Three planets have to drive a machine through this shaft. Measure z from the rear face of the rear bearing, positive outwards.

Bearings, 25 × 52 × 15, sit at z = 0 to 15 and 17 to 32, with a 2 mm spacer between; a 0.3 mm shim goes behind the rear one. The customer's end is Ø20 × 36, tip at z = 72.5, with a keyway 6 wide and 3.5 deep and an M6 centre thread.

The planets run at a radius of 25.2 mm, centred on z = −15. They are 14 mm wide, Ø19 over the teeth, with a 0.5 mm washer each side, on Ø7 m6 pins 25 mm long. The sun, Ø34.6, comes in from behind and ends at z = −7.5. Stay inside Ø63 and ahead of z = −27.5.

Loads: 96 N·m reversing, 450 N radial at z = 54.5 and 430 N axial. 1,200 a year.

Shaft and planet carrier are one piece of tempered 42CrMo4, so no joint between them can slip under 96 N·m. It is turned from bar. The bearing seats are ground, with an undercut at the shoulder for the wheel.

The carrier is Ø62, which leaves 0.5 mm all round. A disc cutter of Ø63 opens three windows 15.3 mm wide: planet, two washers and 0.3 mm of play. Pillars about 17 mm thick remain between them. Each pin is held in both cheeks, 4.35 and 5.85 mm thick, in holes 0.02 mm tight, reamed in line because they decide how the planets share the load. A Ø37 bore clears the sun.

Reckoned on the 16.5 mm left under the keyway, 96 N·m gives 109 MPa in torsion. The step to Ø20 has a 0.8 mm fillet. A circlip groove ending at z = 33.2 holds the bearings on and takes the inward push.

The part in OpenSCAD (millimetres):

```openscad
// Output shaft.

$fn = 180;
eps = 0.01;

RING_W = 30;
HOUSING_L = 32;
EDGE = 0.5;
LEAD = 1;
ROOT_R = 0.8;
PIN_PRESS = 0.02;
K5 = 0.01;
G6 = 0.01;
B6205 = [25, 52, 15];
SHIM = 0.3;  // the middle one of a set that goes from 0.2 to 0.4 in steps of 0.02
CLIP25 = [25, 23.9, 1.2, 1.3];
PITCH = 1;  // M6
TAP_ROOM = 2.5;
DRILL_POINT = 140;
SHAFT_D = 20;
SHAFT_L = 36;
SHAFT_OUT = 40.5;
CENTRE_SINK = 8;
KEYWAY_L = 26;
KEYWAY_END = 2;
OUTPUT_KEY = [SHAFT_D, 6, 3.5, KEYWAY_L];  // shaft, width, depth, length
CENTRE_TAP = 12;
UNDERCUT = 0.5;  // run-out of the grinding wheel
UNDERCUT_W = 1.5;
TIP = HOUSING_L + SHAFT_OUT;
KEYWAY_AT = TIP - KEYWAY_END - KEYWAY_L / 2;
MODULE = 0.8;
SUN_Z = 42;
PLANET_Z = 21;
PLANETS = 3;
ORBIT = MODULE * (SUN_Z + PLANET_Z) / 2;
CARRIER_D = 62;
CARRIER_BORE = 37;
CARRIER_BACK = -27;
CARRIER_FRONT = -1.5;
SHOULDER_D = 32;
WINDOW_AT = -RING_W / 2;
WINDOW_W = 15.3;
WINDOW_D = 63;
WINDOW_ORBIT = 46;
PIN_D = 7.01;
SUN_W = 15;
JOURNAL_D = B6205[0] + K5;
NOSE_D = SHAFT_D - G6;

// Half section of a turned piece, up the outside and down the inside: [diameter, z, chamfer], the chamfer optional.
function contour(corners) = [
    for (k = [0 : len(corners) - 1])
        let (c = corners[k], n = len(corners), p = [c[0] / 2, c[1]])
        each len(c) < 3 ? [p] : [
            for (other = [corners[(k + n - 1) % n], corners[(k + 1) % n]])
                let (way = [other[0] / 2, other[1]] - p)
                p + way * c[2] / norm(way)
        ]
];

// Corners of a bearing journal, from the undercut at its shoulder to the far flank of its circlip's groove.
function journal(clip, shoulder, end) =
    let (seat = clip[0], groove = clip[1], start = shoulder + UNDERCUT_W, stop = end - clip[3])
    [[seat - UNDERCUT, shoulder], [seat - UNDERCUT, start], [seat + K5, start],
     [seat + K5, stop], [groove, stop], [groove, end], [seat + K5, end]];

// Corners of the fillet where a shaft of diameter d rises from a shoulder at z.
function root(d, z, r) = [
    for (a = [270 : -7.5 : 180]) [d + 2 * r * (1 + cos(a)), z + r * (1 + sin(a))]
];

// A blind hole under z = 0, with the drill's point.
module drilled(d, depth) {
    point = d / 2 / tan(DRILL_POINT / 2);
    rotate_extrude()
        polygon([[0, -depth - point], [d / 2, -depth], [d / 2, eps], [0, eps]]);
}

module tapped(d, depth) {
    drilled(d - PITCH, depth + TAP_ROOM);
    translate([0, 0, -depth])
        cylinder(d = d, h = depth + eps);
}

// A 90 degree countersink under z = 0.
module countersink(d) {
    translate([0, 0, -d / 2])
        cylinder(r1 = 0, r2 = d / 2 + eps, h = d / 2 + eps);
}

// DIN 6885 A, in a shaft on the z axis; the width is N9.
module keyway(d, width, depth, length) {
    translate([d / 2 - depth, 0, 0])
        rotate([90, 0, 90])
            linear_extrude(width)
                hull()
                    for (side = [-1, 1])
                        translate([0, side * (length - width) / 2])
                            circle(d = width);
}

CLIP_TOP = HOUSING_L + CLIP25[2];
SUN_ROOM = WINDOW_AT + SUN_W / 2 + 1;
OUTPUT_SHAFT = contour([
    [CARRIER_D, CARRIER_BACK, EDGE], [CARRIER_D, CARRIER_FRONT, EDGE],
    [SHOULDER_D, CARRIER_FRONT], [SHOULDER_D, -SHIM],
    each journal(CLIP25, -SHIM, CLIP_TOP),
    [JOURNAL_D, TIP - SHAFT_L, EDGE], each root(NOSE_D, TIP - SHAFT_L, ROOT_R), [NOSE_D, TIP, LEAD],
    [0, TIP], [0, SUN_ROOM], [CARRIER_BORE, SUN_ROOM], [CARRIER_BORE, CARRIER_BACK, EDGE]
]);
PIN_HOLE = PIN_D - PIN_PRESS;

difference() {
    rotate_extrude()
        polygon(OUTPUT_SHAFT);

    for (k = [0 : PLANETS - 1])
        rotate([0, 0, 360 * k / PLANETS]) {
            // planet windows
            translate([WINDOW_ORBIT, 0, WINDOW_AT])
                cylinder(d = WINDOW_D, h = WINDOW_W, center = true);
            // pin holes
            translate([ORBIT, 0, CARRIER_BACK - 1])
                cylinder(d = PIN_HOLE, h = CARRIER_FRONT - CARRIER_BACK + 2);
        }

    translate([0, 0, KEYWAY_AT])
        keyway(OUTPUT_KEY[0], OUTPUT_KEY[1], OUTPUT_KEY[2], OUTPUT_KEY[3]);

    translate([0, 0, TIP]) {
        tapped(6, CENTRE_TAP);
        countersink(CENTRE_SINK);
    }
}
```
